Under the nose of a 7 kg vertical-landing aircraft, one fin serves as the front leg and must cause little drag at 18 m/s; 50 are needed a year. Take heights from the ground and lengths from the axis of an upright 6 mm carbon tube that stiffens the leg: the belly lies at 104 to 107 mm and has a socket 40.6 x 9 mm with round ends, its roof at 109 mm, with M3 inserts 15 mm ahead of and behind the axis and a hole for the tube that goes 14.5 mm higher. A 1.5 mm wear pad, with a 3.4 mm hole under each screw for a key, is glued beneath the foot once the screws are in, a hard landing puts 206 N on this leg alone, and the fin must come off from below when damaged, outdoors and in rain.

Landing load should go straight up the carbon tube, so the fin is a light fairing built round it. It is printed in PA12 with 1.1 mm walls, since 50 a year don't justify a mould for a hollow, tapering shape. The tube's 15.7 mm² sees only 13 MPa from 206 N.

The chord is 100 mm at the ground and grows by 0.3 mm per millimetre of height, with an upright trailing edge. Thickness is about a tenth of the chord, so the fin is widest at the belly, where a side load bends it most. A solid web 8.4 mm long holds the tube's 6.3 mm bore.

On top, a 40 x 8.4 mm tongue fills the socket, passes the load from the glued-in tube to the socket's roof and stops the fin from turning. Two M3 screws clamp 4 mm of it. Their heads are reached through 6.2 mm shafts that open in the foot, one on each side of the web, and the same holes let the powder out of both chambers.

CAD program (build123d, mm):

```python
"""Front fin. x points forward and z up from the ground; the carbon tube's axis stands at x = 350, y = 0."""

import math
from functools import cache
from build123d import *

CHORD_Z = 140  # the wing's chord plane
EDGE = 1.0  # thickness of the trailing edges
SOLID_TAIL = 15  # the skins run together over this length
WING_TOP, WING_BOTTOM = (2.6, 2.85, 2.6, 2.2, 1.7, 1.3), (3.1, 2.3, 2.3, 2.4)
BODY_TOP, BODY_BOTTOM = (1.15, 3.95, 2.25, 2.1, 2.4, 2.2), (3.25, 1.75, 3.0, 3.5)
FIN_SHAPE, FIN_THICK = (2.95, 2.6, 2.4, 2.6), 0.1
ROOT_Y = 150
MIDDLE_Y = 436
OUTER_Y = 760
TIP_Y = 1080
PLANFORM = [(ROOT_Y, 194, -143), (MIDDLE_Y, 119, -155), (OUTER_Y, 37, -168), (TIP_Y, -41, -199)]  # y, leading edge, trailing edge
BODY_STEP = 25
BODY_NET = [(489, 137, 28, 1), (476, 132, 28, 1), (448, 117, 28, 1), (399, 91, 28, 0.8), (301, 44, 21, 0.4), (208, 24, 14, 0), (194, 22.2, 13.1, 0)]
TAIL_X, TAIL_ROUND, NOSE_DROP = -271, 5, 12
FAR = 600
M3_FREE = 3.4
M3_HEAD = 6.2
PLAY = 0.3  # of tubes and pegs in printed sockets; printed tongues have it on each side
FIN_CHORD, FIN_SWEEP, FIN_WALL = 100, 0.3, 1.1
FRONT_FIN = (288, 109)
FIN_SCREWS, FIN_ROD_X, FIN_TONGUE, FIN_GRIP = (47, 77), 62, (40, 8.4), 4  # from the trailing edge
FIN_ROD_D = 6
PAD = 1.5


def faired(net, at):
    """A row between those of a control net, on a cubic B-spline that ends in the first and the last."""
    rows = [[2 * p - q for p, q in zip(*net[:2])], *net, [2 * p - q for p, q in zip(*net[:-3:-1])]]
    weights = [(max(2 - abs(at - k), 0) ** 3 - 4 * max(1 - abs(at - k), 0) ** 3) / 6 for k in range(-1, len(net) + 1)]
    return [sum(w * v for w, v in zip(weights, column)) for column in zip(*rows)]


def ordinate(u, weights):
    n = len(weights) - 1
    return math.sqrt(u) * (1 - u) * sum(w * math.comb(n, k) * u**k * (1 - u) ** (n - k) for k, w in enumerate(weights))


def body_point(y, u, side):
    nose, up, down, share = faired([BODY_NET[1], *BODY_NET], abs(y) / BODY_STEP + 1)
    tail = TAIL_X + (PLANFORM[0][2] - TAIL_X) * math.hypot(y, TAIL_ROUND) / ROOT_Y
    size, wing, body = (up, WING_TOP, BODY_TOP) if side > 0 else (down, WING_BOTTOM, BODY_BOTTOM)
    high = size * ((1 - share) * ordinate(u, wing) + share * ordinate(u, body))
    return Vector(nose - (nose - tail) * u, y, CHORD_Z - NOSE_DROP * share * (1 - u) + side * (high + EDGE / 2 * u))


def section(point, at, wall=0.0, count=15):
    """The outline of a skin at one station; with a wall, that of the room inside it."""
    chord = abs(point(at, 0, 1).X - point(at, 1, 1).X)
    first, last = (math.sqrt(2.8 * wall / chord), math.sqrt(1 - SOLID_TAIL / chord)) if wall else (0, 1)
    across = (point(at, 0.3, 1) - point(at, 0.3, -1)).normalized()
    flat = across.cross(Vector(1, 0, 0)).normalized()
    sides = []
    for side in (1, -1):
        row = []
        for k in range(count):
            u = (first + (last - first) * k / (count - 1)) ** 2
            p = point(at, u, side)
            if wall:
                along, span = point(at, u + 1e-4, side) - p, point(at + 1e-3, u, side) - p
                normal = along.cross(span).normalized()
                inward = normal - flat * normal.dot(flat)
                p -= inward * math.copysign(wall / inward.length**2, inward.dot(across) * side)
            row.append(p)
        sides.append(row)
    curves = [Edge.make_spline(row, parameters=list(range(count))) for row in sides]
    ends = [Edge.make_line(sides[0][k], sides[1][k]) for k in ((0, -1) if wall else (-1,))]
    return Wire(curves + ends)


@cache
def body_skin(wall=0.0):
    return Solid.make_loft([section(body_point, ROOT_Y * k / 12, wall) for k in range(-12, 13)])


def fin_skin(tail, chord, sweep, z0, z1, wall=0.0):
    """A fin with an upright trailing edge; its chord is that at the floor."""

    def point(z, u, side):
        long = chord + sweep * z
        return Vector(tail + long * (1 - u), side * (long * FIN_THICK / 2 * ordinate(u, FIN_SHAPE) + EDGE / 2 * u), z)

    return Solid.make_loft([section(point, z, wall, 11) for z in (z0, z1)], ruled=True)


def skin_z(point, x, y, side):
    nose, tail = point(y, 0, 1).X, point(y, 1, 1).X
    return point(y, (nose - x) / (nose - tail), side).Z


def block(xs, ys, zs):
    return Solid.make_box(*(abs(b - a) for a, b in (xs, ys, zs)), Plane((min(xs), min(ys), min(zs))))


def bar(d, start, end):
    way = Vector(end) - Vector(start)
    return Solid.make_cylinder(d / 2, way.length, Plane(start, z_dir=way))


def post(d, x, y, z0, z1):
    return bar(d, (x, y, z0), (x, y, z1))


def about(middle, size):
    return middle - size / 2, middle + size / 2


def rounded_block(xs, ys, zs, radius, grow=0.0):
    with BuildPart() as part:
        with BuildSketch(Plane.XY.offset(zs[0])), Locations((sum(xs) / 2, sum(ys) / 2)):
            RectangleRounded(xs[1] - xs[0] + 2 * grow, ys[1] - ys[0] + 2 * grow, max(radius + grow, 0.5))
        extrude(amount=zs[1] - zs[0])
    return part.part


def body_fin(tail, top):
    """Hollow, with a tongue into the belly; a long key reaches its screws through the foot and the pad."""
    belly = skin_z(body_point, tail + FIN_CHORD * 1.2, 0, -1)
    rod_x, screws = tail + FIN_ROD_X, [tail + dx for dx in FIN_SCREWS]
    with BuildPart() as room:
        add(fin_skin(tail, FIN_CHORD, FIN_SWEEP, PAD + 1.5, min(belly - 3, top - 8), FIN_WALL))
        add(block(about(rod_x, FIN_ROD_D + 2.4), (-20, 20), (0, FAR)), mode=Mode.SUBTRACT)
    with BuildPart() as fin:
        add(fin_skin(tail, FIN_CHORD, FIN_SWEEP, PAD, top + 9))
        add(body_skin().moved(Location((0, 0, -PLAY))), mode=Mode.SUBTRACT)
        add(rounded_block(about(rod_x, FIN_TONGUE[0]), about(0, FIN_TONGUE[1]), (top - 10, top), FIN_TONGUE[1] / 2 - 0.1))
        add(room.part, mode=Mode.SUBTRACT)
        add([post(FIN_ROD_D + PLAY, rod_x, 0, 0, FAR), *(post(d, x, 0, 0, z) for x in screws for d, z in ((M3_FREE, FAR), (M3_HEAD, top - FIN_GRIP)))], mode=Mode.SUBTRACT)
    return fin.part


result = body_fin(*FRONT_FIN)
```
